- Closes the motor bay of a welding robot's turret against spatter, dust and water jets (IP65).
- Datum: the rear edge of the bay's joint face, on its centreline. The face is 268 long and 224 mm wide, and rises forward at 6°.
- Four M5 threads at 13 and 255 mm from the rear edge, 101 mm to each side.
- A motor stands up through the face. Its round end is 72 mm across and highest at 83 mm from the rear edge, 21.5 mm above the face.
- The cover must not overhang the joint face; in front of it the turret's upright rises.
- Comes off for service with a hex key. Carries no load.
- 400 a year, with little money for tooling.

The cover is a shallow lid that must clear the motor and seal on a long face. I cast it in A356 in sand: a pattern is cheap at this number, and the shape draws straight out.

Walls are 4 mm. The sides stand 7 mm upright, then slope in to a top 112 mm wide, so water runs off and the pattern releases. The top rises from 25 mm at the back to 36 mm in front. Over the motor's highest point the inside is about 24 mm high, which clears it by 2.5 mm.

The joint face has 1.5 mm of stock and is milled flat for liquid gasket. Four bosses run out into the walls. The M5 heads sit in counterbores with 7 mm of metal under them, so M5 × 16 screws reach 9 mm into the turret.

CAD program (CadQuery, mm):

```python
"""Turret cover."""

import math
import cadquery as cq

METRIC = {5: (0.8, 5.5, 8.5, 10, 4)}

WEDGE_Y = 112
WEDGE_LENGTH = 268
COVER_WALL, COVER_STOCK = 4, 1.5

SHOULDER = 7  # height of the upright wall
HEIGHT = 36
CORNER = 8
TURRET_COVER_BACK, TURRET_COVER_TOP_Y = 25, 56  # its height at the back, and the half width of its top

SCREW, GRIP = 5, 7
# each screw, with the end of the rounded corner that its boss leans towards
SCREWS = [
    ((13, 11 - WEDGE_Y), (2, CORNER - WEDGE_Y)),
    ((13, WEDGE_Y - 11), (2 + CORNER, WEDGE_Y)),
    ((WEDGE_LENGTH - 13, 11 - WEDGE_Y), (WEDGE_LENGTH - 1 - CORNER, -WEDGE_Y)),
    ((WEDGE_LENGTH - 13, WEDGE_Y - 11), (WEDGE_LENGTH - 1 - CORNER, WEDGE_Y)),
]


def oblong(plane, u0, u1, v, r):
    """A rounded rectangle from u0 to u1 and from -v to v."""
    k = r * (1 - math.sqrt(0.5))
    return (
        cq.Workplane(plane)
        .moveTo(u0, r - v)
        .threePointArc((u0 + k, k - v), (u0 + r, -v))
        .lineTo(u1 - r, -v)
        .threePointArc((u1 - k, k - v), (u1, r - v))
        .lineTo(u1, v - r)
        .threePointArc((u1 - k, v - k), (u1 - r, v))
        .lineTo(u0 + r, v)
        .threePointArc((u0 + k, v - k), (u0, v - r))
        .close()
        .val()
    )


def cover_body(wall):
    """The outside of a cover, or with wall the room in it."""
    low = -COVER_STOCK - bool(wall)
    run, rise = WEDGE_LENGTH - 18, HEIGHT - TURRET_COVER_BACK
    sections = [
        oblong(cq.Plane((0, 0, z)), 2 + inset, WEDGE_LENGTH - 1 - inset, WEDGE_Y - inset, CORNER - inset)
        for z, inset in ((low, wall), (SHOULDER - wall * 0.7, wall + 0.4))
    ]
    slope = cq.Plane((16, 0, TURRET_COVER_BACK - wall), (run, 0, rise), (-rise, 0, run))
    sections.append(oblong(slope, wall / 2, WEDGE_LENGTH - 20 - wall, TURRET_COVER_TOP_Y, CORNER))
    return cq.Workplane(obj=cq.Solid.makeLoft(sections, True))


def boss(seat, corner):
    """A screw boss that runs out into the nearest walls."""
    q = cq.Vector(*seat)
    wall_x = -1 if q.x < WEDGE_LENGTH / 2 else 1
    wall_y = math.copysign(1, q.y)
    out = cq.Vector(wall_x, wall_y) + (cq.Vector(*corner) - q).normalized()
    reach, growth = 20, 4
    cos = -growth / reach
    sin = math.sqrt(1 - cos**2)

    def section(z, r):
        R = r + growth
        return (
            cq.Workplane(cq.Plane((q.x, q.y, z), (out.x, out.y, 0), (0, 0, 1)))
            .moveTo(r * cos, r * sin)
            .threePointArc((-r, 0), (r * cos, -r * sin))
            .lineTo(reach + R * cos, -R * sin)
            .threePointArc((reach + R, 0), (reach + R * cos, R * sin))
            .close()
            .val()
        )

    r = METRIC[SCREW][3] / 2 + 2.5
    return cq.Workplane(obj=cq.Solid.makeLoft([section(-5, r), section(HEIGHT, r + 1.5)], True))


room = cover_body(COVER_WALL)
for seat, corner in SCREWS:
    room = room.cut(boss(seat, corner))

# the casting, cut off at the joint face
cover = cover_body(0).cut(room)
cover = cover.cut(cq.Workplane("XY").box(800, 400, 10, centered=(True, True, False)).translate((0, 0, -10)))

# clearance holes, with counterbores
seats = [seat for seat, _ in SCREWS]
_, hole, _, wide, _ = METRIC[SCREW]
cover = cover.cut(cq.Workplane("XY", origin=(0, 0, -1)).pushPoints(seats).circle(hole / 2).extrude(GRIP + 2))
cover = cover.cut(cq.Workplane("XY", origin=(0, 0, GRIP)).pushPoints(seats).circle(wide / 2).extrude(HEIGHT))

result = cover
```
